The lower front and rear of a small goods lift must be closed so that nobody reaches the carriage. One design should serve both sides, eight pieces a year.

Heights are from the floor, and widths from the lift's middle. On each side, two horizontal 50 mm steel tubes with 3 mm walls run between posts whose inner edges are 630 apart. Their faces span 112 to 162 and 800 to 850. A clear pane above takes the upper tube from 826 up.

On the rear side, a motor controller of 0.8 kg hangs inside. It has two M4 threads at height 640, 33 and 87 to the right of the middle as seen from outside.

People may lean on the panel with 150 N. The nearest fixed part inside is 50 behind it. It must come off with a hand tool, and hands will touch its edges.

Nothing here needs to be seen through, so a flat sheet of DC01 does the job at the lowest cost. It is laser-cut to 686 × 630 × 2 and powder-coated. It runs from 138 to 824, so it takes half of each tube's face and leaves 2 mm to the pane above.

Leaning in the middle with 150 N on a span of 664 bends it by 150 × 664³ / (48 × 210,000 × 420) = 10 mm. With 50 behind it, that is harmless, and folded stiffeners can be left out.

Four M4 screws hold it, through 5.8 holes that forgive a welded frame. Two more holes carry the controller. Both sides use the same cut, so the front panel keeps those two holes empty. The outline's edges are broken by 0.3 on both faces and the corners rounded to 3. Breaking the outer face's edges alone would leave the back's sharp, and hands meet those when the panel comes off.

The model, in build123d:

```python
"""Lift panel. The origin is the middle of its back, 481 above the floor; x points up, y to the left as seen from outside, and z outward."""

from build123d import *

TRACK_Z = 850
EDGE_BREAK = 0.3  # chamfer on cut edges that a hand meets
TUBE = 50
BEAM = 100
BEAM_Z = 1855
GANTRY_Z = BEAM_Z + BEAM
FASCIA_T = 2
CONTROLLER_LUGS = 54
LIFT_L = 730
LIFT_BASE_Z = 112
LIFT_RAIL_ZS, GUARD_SCREW = (LIFT_BASE_Z + TUBE / 2, TRACK_Z - TUBE / 2, GANTRY_Z - TUBE / 2), (255, 12)
LIFT_CONTROLLER = (60, 640)


def both(span, middle=0):
    return (middle - span / 2, middle + span / 2)


def break_edges(*sides):
    """Chamfers the outline of the open part's underside (0) or top face (-1)."""
    levels = faces().filter_by(Plane.XY).sort_by(Axis.Z)
    chamfer([e for side in sides for e in levels[side].outer_wire().edges()], EDGE_BREAK)


def panel(height, width, thickness, holes, hole_d):
    with BuildPart() as p:
        with BuildSketch():
            RectangleRounded(height, width, 3)
            with Locations(holes):
                Circle(hole_d / 2, mode=Mode.SUBTRACT)
        extrude(amount=thickness)
    return p.part


def guard(span, thickness, more=()):
    holes = [(z, y) for z in both(span - 2 * GUARD_SCREW[1]) for y in both(2 * GUARD_SCREW[0])]
    return panel(span - 2, LIFT_L - 2 * TUBE, thickness, [*holes, *more], 5.8)


y, z = LIFT_CONTROLLER
with BuildPart() as p:
    add(guard(LIFT_RAIL_ZS[1] - LIFT_RAIL_ZS[0], FASCIA_T, [(z - sum(LIFT_RAIL_ZS[:2]) / 2, -v) for v in both(CONTROLLER_LUGS, y)]))
    break_edges(0, -1)

result = p.part
```
